The rounded nose cover of a robot, 180 mm wide, needs a seal against water jets where it meets the hull. The hull's sealing surface is a half round of 27.2 mm radius, with straight legs that end 17 mm behind its axis; the cover's inside lies at 28.5 mm radius once screwed down. The room inside is open over the middle 159 mm, with a metal land 1.5 mm wide at each side of it, and the front edge of the hull's cross beams lies 8 mm behind the axis. M3 screws pass at 85 mm each side of the middle, three an end: one straight ahead of the axis, and one 73° above and one 73° below that. Eight metal bosses of 4.6 mm stand along the two rear edges, 12.5 mm behind the axis; on each edge they are 41.5 and 18 mm to the robot's right of the middle, and 6 and 29.5 mm to its left. The cover slides on from the front. 100 are needed a year.

The gap is 28.5 - 27.2 = 1.3 mm, and the metal lands and bosses fix it, so the seal only has to fill it. A 2 mm closed-cell EPDM sponge is squeezed by 35% there. It is soft enough for a thin cover held by small screws, and it makes up for the unevenness of a rolled part.

I cut it flat by laser from self-adhesive sheet and lay it round a form, so it needs no mould. One piece runs round both ends and along both rear edges, without a joint. The opening is 162.5 mm wide, which keeps the sponge 0.25 mm clear of the lands along their sides. Its four corners have a radius of only 0.5 mm, which clears the lands' square ends, 8 mm behind the axis, by 0.1 mm. A 2 mm radius would leave sponge 0.5 mm over them, where the cover would pinch it.

The strips are almost 9 mm wide, which leaves at least 2 mm of sponge on each side of every hole. The bosses stand through 4.6 mm holes. Adhesive and a little silicone grease keep the seal in place as the cover slides over it. Mineral grease must not be used, as it swells EPDM.

The model, in CadQuery:

```python
"""Drum gasket. Closed-cell EPDM sponge, stuck to the tub and greased with silicone; the shell squeezes it by a third."""

import math
import cadquery as cq

HULL_W = 180
HULL_H = 62
SIDE = HULL_W / 2
SKIN = 2.5  # thickness of the cover
RIM_Z = HULL_H / 2 - SKIN
DRUM_Y, SEAM_Y = -126, -109  # the drum's axis; where its shell meets deck and belly
WALL = 10.5
ROOM_X = SIDE - WALL
BEAM_Y = -118
DRUM_GASKET_T = 2
DRUM_GAP = 1.3
LAND_W = 1.5
SHELL_BOSS_D = 4.6  # along its two rear edges the cover is screwed down on bosses of the beams, as high as the lands
CHEEK_R = RIM_Z - DRUM_GAP
DRUM_GASKET_W, DRUM_GASKET_BACK = 2 * (ROOM_X + LAND_W) + 0.5, BEAM_Y - DRUM_Y + 0.2
M3_CLEAR = 3.4
CAMERA_X = -6
DRUM_GASKET_R = 0.5  # small, so that the opening's corners clear the lands' square ends
CHEEK_SCREW_X, CHEEK_SCREW_ANGLES = 85, (73, 0, -73)
SHELL_SCREW_XS, SHELL_SCREW_Y = [CAMERA_X + x for x in (-35.5, -12, 12, 35.5)], -113.5


def polar(r, angle, centre=(0, 0)):
    return centre[0] + r * math.cos(math.radians(angle)), centre[1] + r * math.sin(math.radians(angle))


def cheek_places():
    """The radial screws round both ends of the drum, about its axis."""
    ways = [(0, *polar(1, 180 - angle)) for angle in CHEEK_SCREW_ANGLES]
    return [cq.Plane(origin=(s * CHEEK_SCREW_X, 0, 0), xDir=(1, 0, 0), normal=way) for s in (1, -1) for way in ways]


def shell_places():
    """The screws along the drum's upper and lower edge, about its axis."""
    return [(x, SHELL_SCREW_Y - DRUM_Y) for x in SHELL_SCREW_XS]


def u_section(inner, outer, back):
    """A half ring toward -y with straight legs to y = back, on the YZ plane."""
    return (
        cq.Workplane("YZ")
        .moveTo(back, outer)
        .lineTo(0, outer)
        .threePointArc((-outer, 0), (0, -outer))
        .lineTo(back, -outer)
        .lineTo(back, -inner)
        .lineTo(0, -inner)
        .threePointArc((-inner, 0), (0, inner))
        .lineTo(back, inner)
        .close()
    )


opening = (
    cq.Workplane("XY")
    .box(DRUM_GASKET_W, HULL_H, 2 * HULL_H)
    .edges("|Z")
    .fillet(DRUM_GASKET_R)
    .translate((0, DRUM_GASKET_BACK - HULL_H / 2, 0))
)

gasket = (
    u_section(CHEEK_R, CHEEK_R + DRUM_GASKET_T, SEAM_Y - DRUM_Y)
    .extrude(SIDE, both=True)
    .cut(opening)
)
for place in cheek_places():
    gasket = gasket.cut(cq.Workplane(place).circle(M3_CLEAR / 2).extrude(HULL_H / 2))
gasket = gasket.cut(
    cq.Workplane("XY").pushPoints(shell_places()).circle(SHELL_BOSS_D / 2).extrude(HULL_H / 2, both=True)
)

result = gasket
```
